Between the torso and skirt of a robot figure sits a belt that carries the torso on an inner mast. Datum: the mast's axis and the plane on which the torso's nuts stand; y points backward.

- Mast: 40 mm square, with an M6 thread in its back face, 8 mm below the plane. Cables run up both sides, within 58 × 32 mm.
- Torso: about 3 kg, foot 210 mm wide, y −104 to 78. M5 threads at (±58, −58) and (±62, 38), screwed from below. Its floor lies 1 mm above the plane and has a 100 mm hole round the mast. Foam tape 6 mm wide, 7 mm inside the foot's edge, seals it to the belt. Its sides spread upward by about 1 mm in 4.
- Skirt: a closed top 200 mm wide, y −99 to 73, 23 mm below the plane, with a 130 mm hole round the mast. Its sides spread downward by about 1 mm in 3. It may stand 15 mm higher or 8 mm lower, and mustn't be clamped.
- A push on the torso puts 45 N sideways on the belt.
- Soup running down the torso must stay out of the skirt.
- 120 a year; in full view.

One piece has to be ornament, bracket and gutter, which suits printing at 120 a year. It is PETG, painted.

A 5 mm web lies under the torso, inside a rounded band 50 mm high. The band reaches 40 mm below the plane, so it covers the skirt's edge even when the skirt is 8 mm short. It never grips a skirt whose top is lowered as asked below.

In the middle a hub fits the mast with 0.4 mm of play and a lead-in, and leaves cable ways at its sides. One M6 screw from behind draws it flat against the mast. PETG creeps under a screw, so the holes are sized for bonded steel sleeves: 10.2 mm here and 8.2 mm at the four waist screws.

The hub rises 10 mm above the web, as a dam round the cables. Eight 4 mm holes at the edge let spills out onto the skirt. Two shallow grooves lead to the rear ones, for what gets inside the torso.

The mast's screw goes in through a 13 mm hole in the band's back, and its way reaches 14.5 mm below the plane. With its top 23 mm below the plane, a skirt that stands 15 mm higher comes to 8 mm below it, and blocks the way by 6.5 mm. So the skirt's designer is asked to bring its top down 8 mm, to 31 mm below the plane, with its outline as it is, before either part is made. The highest skirt then stays 1.5 mm under the way, and the lowest still ends 1 mm inside the band. The band is drawn for that skirt, and would touch the highest of the present ones.

CAD program (build123d, mm):

```python
"""Belt. A band round a web that hangs on the mast; the skirt reaches into it from below, and the torso stands on it, screwed from below.

The brief's datum, the mast's axis and the nuts' plane, is at y = 12, z = 885 here."""

import math
from build123d import *

SIDES = (1, -1)  # the robot's left, its right; its front is -y
LOW = (Align.CENTER, Align.CENTER, Align.MIN)
HIGH = (Align.CENTER, Align.CENTER, Align.MAX)


def both(*spots):
    """Each spot on the left, and its twin on the right."""
    return [(side * x, y) for x, y in spots for side in SIDES]


TORSO_Z = 886
WAIST = (105, 92, 90, 2.3)
SKIRT_PLAY = 5.5
WAIST_SCREWS = both((58, -46), (62, 50))
BACK_Y = 96
BELT_Z, BELT_H, BELT_PLAY, BELT_WEB = 845, 50, 3.6, 5  # for a skirt whose top is at z = 854, so that the mast's screw passes over the highest
BELT_HUB_Z, BELT_SCREW_Z, BELT_GUIDE_Y, BELT_WEEP = 863, 877, 68, (3, 1.5)  # hub and screw guide pass the skirt's hole
BELT_DRAIN, BELT_DRAIN_AT, WAIST_GASKET = 4, 1.2, (-7, -13)  # what is spilt stays outside the gasket, and drains onto the skirt
BELT_BULGE = ((0, 7), (4, 10), (12, 12.5), (25, 13.5), (38, 12.5), (46, 10), (BELT_H, 7))  # height, how far it stands off the waist
MAST = 40
MAST_Y = 12
CLAMP_Y = 40
SCREW_TUNNEL = 13
SOCKET_PLAY = 0.4
MAST_SLEEVE, WAIST_SLEEVE, SLEEVE_GLUE = (10, 6.4), (8, 5.3), 0.2  # steel sleeves, bonded in solid print, take the clamp of the mast's screw and of the waist's
LOOM_SLOT = (58, 32)
RIVET_NUTS = {5: (7, 10, 1, 15.5, 5.5), 6: (9, 13, 1.5, 18, 6.5)}  # hole, head, its thickness, length, thread length
BELT_SEAT = TORSO_Z - RIVET_NUTS[5][2]


def oval(turn, n):
    """A point of the unit oval of fullness n."""
    c, s = math.cos(turn), math.sin(turn)
    r = (abs(c) ** n + abs(s) ** n) ** (-1 / n)
    return r * c, r * s


def loop(points):
    return Wire([Edge.make_spline(points, periodic=True, parameters=list(range(len(points) + 1)))])


TURNS = [math.pi / 2 + k * math.pi / 16 for k in range(32)]


def on_back(x, z, y=BACK_Y):
    """A plane that faces backward, with its y up."""
    return Plane((x, y, z), (-1, 0, 0), (0, 1, 0))


def waist_loop(z, grow):
    half, front, back, n = WAIST
    return loop([((half + grow) * u, ((back if v > 0 else front) + grow) * v, z) for u, v in (oval(turn, n) for turn in TURNS)])


def mast_socket(start, end):
    """The mast's square, with a lead-in, its play toward the front, and a cable way on each side."""
    with BuildPart() as socket:
        with BuildSketch(Plane.XY.offset(start)):
            with Locations((0, MAST_Y - SOCKET_PLAY / 2)):
                Rectangle(MAST + SOCKET_PLAY, MAST + SOCKET_PLAY)
            with Locations((0, MAST_Y)):
                RectangleRounded(*LOOM_SLOT, 3)
        extrude(amount=end - start)
        with BuildSketch(Plane.XY.offset(start)):
            with Locations((0, MAST_Y - SOCKET_PLAY / 2)):
                Rectangle(MAST + SOCKET_PLAY + 2, MAST + SOCKET_PLAY + 2)
        extrude(amount=2, taper=45)
    return socket.part


def clamp_hole(z):
    """For the screw that draws a socket against the mast: its sleeve's hole, its washer's seat and the way to it."""
    with BuildPart() as hole:
        with Locations(on_back(0, z, CLAMP_Y)):
            Cylinder((MAST_SLEEVE[0] + SLEEVE_GLUE) / 2, CLAMP_Y - MAST_Y, align=HIGH)
            Cylinder(SCREW_TUNNEL / 2, WAIST[2], align=LOW)
    return hole.part


drains = [waist_loop(0, BELT_DRAIN_AT).position_at((k + 0.5) / 8) for k in range(8)]
with BuildPart() as belt:
    add(Solid.make_loft([waist_loop(BELT_Z + height, grow) for height, grow in BELT_BULGE]))
    for z, depth, grow in ((BELT_SEAT, BELT_H, BELT_PLAY), (BELT_SEAT - BELT_WEB, -BELT_H, SKIRT_PLAY)):
        add(Solid.extrude(Face(waist_loop(z, grow)), (0, 0, depth)), mode=Mode.SUBTRACT)
    with BuildSketch(Plane.XY.offset(BELT_HUB_Z)):  # the hub on the mast rises into the torso as a coaming
        with Locations((0, MAST_Y)):
            RectangleRounded(LOOM_SLOT[0] + 10, MAST + 14, 6)
    extrude(amount=BELT_Z + BELT_H - BELT_HUB_Z)
    with BuildSketch(Plane.XY.offset(BELT_HUB_Z)):  # the guide to its screw
        with Locations((0, MAST_Y)):
            Rectangle(SCREW_TUNNEL + 6, BELT_GUIDE_Y - MAST_Y, align=(Align.CENTER, Align.MIN))
    extrude(amount=BELT_SEAT - BELT_HUB_Z - 1)
    with BuildSketch(Plane.XY.offset(BELT_HUB_Z)):
        with Locations(*WAIST_SCREWS):
            Circle((WAIST_SLEEVE[0] + SLEEVE_GLUE) / 2)
        with Locations(*drains):
            Circle(BELT_DRAIN / 2)
    extrude(amount=BELT_H, mode=Mode.SUBTRACT)
    with BuildSketch(Plane.XY.offset(BELT_SEAT)):  # two weeps under the gasket: what gets into the torso runs out by the rear drains
        for drain in (drains[0], drains[-1]):
            with Locations(Pos(drain) * Rot(0, 0, math.degrees(math.atan2(drain.Y, drain.X)))):
                Rectangle(BELT_DRAIN - WAIST_GASKET[1], BELT_WEEP[0], align=(Align.MAX, Align.CENTER))
    extrude(amount=-BELT_WEEP[1], mode=Mode.SUBTRACT)
    add(mast_socket(BELT_HUB_Z, BELT_Z + BELT_H), mode=Mode.SUBTRACT)
    add(clamp_hole(BELT_SCREW_Z), mode=Mode.SUBTRACT)

result = belt.part
```
